- A hand grip for the steel pump handle of a workshop press.
- The handle is a plain painted tube, 21 mm outside and 14 mm inside, cut square. The grip covers its end.
- Used with one whole hand, often oily. It is pushed down with up to 380 N, and twisted to open a valve.
- It must not slide or turn on the tube, and should go on by hand without glue.
- Contact with hydraulic oil and grease.
- Yearly number: 3,000.

Oil rules out natural rubber, so the grip is nitrile, pressed in a mould over a steel core.

It holds by stretch alone. The bore is 20.4 mm for a 21 mm tube, about 3% tight all round, over a length of 100 mm, which is also the width of a hand. Outside it is 24 mm, a wall of 1.8 mm, thin enough to stretch on easily. The open end has a 25 mm rim, 5 mm wide, to stiffen the edge that is pushed over the tube first.

A 4 mm end wall covers the tube's sawn edge, rounded at 6 mm for the palm. It has a 5 mm hole in the middle. The mould's core is steadied through it, which keeps the thin wall even, and air escapes there as the grip is pushed on.

The part in CadQuery (millimetres):

```python
"""Grip."""

import cadquery as cq

HANDLE = (21, 3.5, 500)
GRIP_D, GRIP_L, GRIP_END = 24, 100, 4

result = (
    cq.Workplane("XZ")
    .polyline([
        (0, 0),
        ((GRIP_D + 1) / 2, 0),
        ((GRIP_D + 1) / 2, 5),
        (GRIP_D / 2, 7),
        (GRIP_D / 2, GRIP_L + GRIP_END),
        (0, GRIP_L + GRIP_END),
    ])
    .close()
    .revolve(360, (0, 0, 0), (0, 1, 0))
    .edges(">Z")
    .fillet(6)
    .faces("<Z")
    .workplane(origin=(0, 0, 0))
    .hole(HANDLE[0] - 0.6, GRIP_L)
    .faces(">Z")
    .workplane(origin=(0, 0, 0))
    .hole(5)
)
```
